A jewelry box 200 mm wide needs a fixed front for its upper compartment, above a drawer whose front ends 1 mm below this piece. Taking its lower edge and outer face as datums, the lid rests on it at 55 mm up, a 3 mm floor lies with its underside level with the lower edge and ends 3.5 mm behind the outer face, and a 6 mm side wall meets each end, with its outer 3 mm mitred at 45 degrees and its inner 3 mm stopping 3.3 mm behind the outer face. It carries its share of 0.5 kg on the floor and up to 23 N from the lid when someone leans a thumb on it; it is seen from the front in a dry room, must show no joint, and 20,000 are made a year.

Two things matter here: a clean face, and a firm seat for the floor and lid. A strip of 6 mm MDF, 200 x 55 mm, gives both. It is sawn and routed from the back, and painted only after the case is glued up, filled and sanded, so that the corner seams vanish.

The outer half of each end is mitred, so no board edge shows. The inner half is cut back 6 mm, a whole wall thickness, and the side wall sits in that step. The step locates the corner while the glue sets, which a plain mitre would not do.

Along the lower edge runs a rebate 3 mm high and 3 mm deep. The floor enters it by 2.5 mm, and the 3 mm of board left in front hides the floor's edge. The rebate is open below, so here the floor hangs on its glue: even the whole 5 N over 2.5 x 188 mm is only about 0.01 MPa, where MDF splits at roughly 0.6 MPa. The top edge stays nearly full thickness for the lid to land on; only its outer corner is broken by 0.5 mm, as on the other show edges, so that paint holds there.

The part in FreeCAD (millimetres):

```python
"""Front, lying on its outer face (z = 0), with its lower edge on y = 0 and its height along y."""

import FreeCAD as App
import Part
from FreeCAD import Vector

WIDTH = 200
WALL, PANEL = 6, 3  # stock MDF sheets
CUT = WALL / 2  # depth of grooves and rebates
EASE = 0.5  # edges of the show faces, broken by sanding before paint
CASE_H, BAY_H = 111, 56
FRONT_H = CASE_H - BAY_H


def board(length, height, thickness=WALL):
    box = Part.makeBox(length, height, thickness, Vector(-length / 2, 0, 0))
    show_edges = [e for e in box.Edges if e.BoundBox.ZMax < EASE]
    return box.makeChamfer(EASE, show_edges)


def mitre(edge, rebate):
    """The waste of a mitred rebate, which leaves the seam on the corner."""
    profile = Part.makePolygon(
        [
            Vector(edge, -WIDTH, 0),
            Vector(edge, -WIDTH, WALL),
            Vector(edge - rebate, -WIDTH, WALL),
            Vector(edge - rebate, -WIDTH, CUT),
            Vector(edge - CUT, -WIDTH, CUT),
            Vector(edge, -WIDTH, 0),
        ]
    )
    return Part.Face(profile).extrude(Vector(0, 2 * WIDTH, 0))


def groove(y, width, length=WIDTH):
    """The waste of a groove along a wall, from y upward."""
    return Part.makeBox(length, width, CUT, Vector(-length / 2, y, WALL - CUT))


def wall(length, height, rebate):
    """Fronts and backs are rebated by a whole wall, and the sides go into them."""
    end = mitre(length / 2, rebate)
    return board(length, height).cut(end).cut(end.mirror(Vector(0, 0, 0), Vector(1, 0, 0)))


result = wall(WIDTH, FRONT_H, WALL).cut(groove(0, width=PANEL)).removeSplitter()
Part.show(result)
```
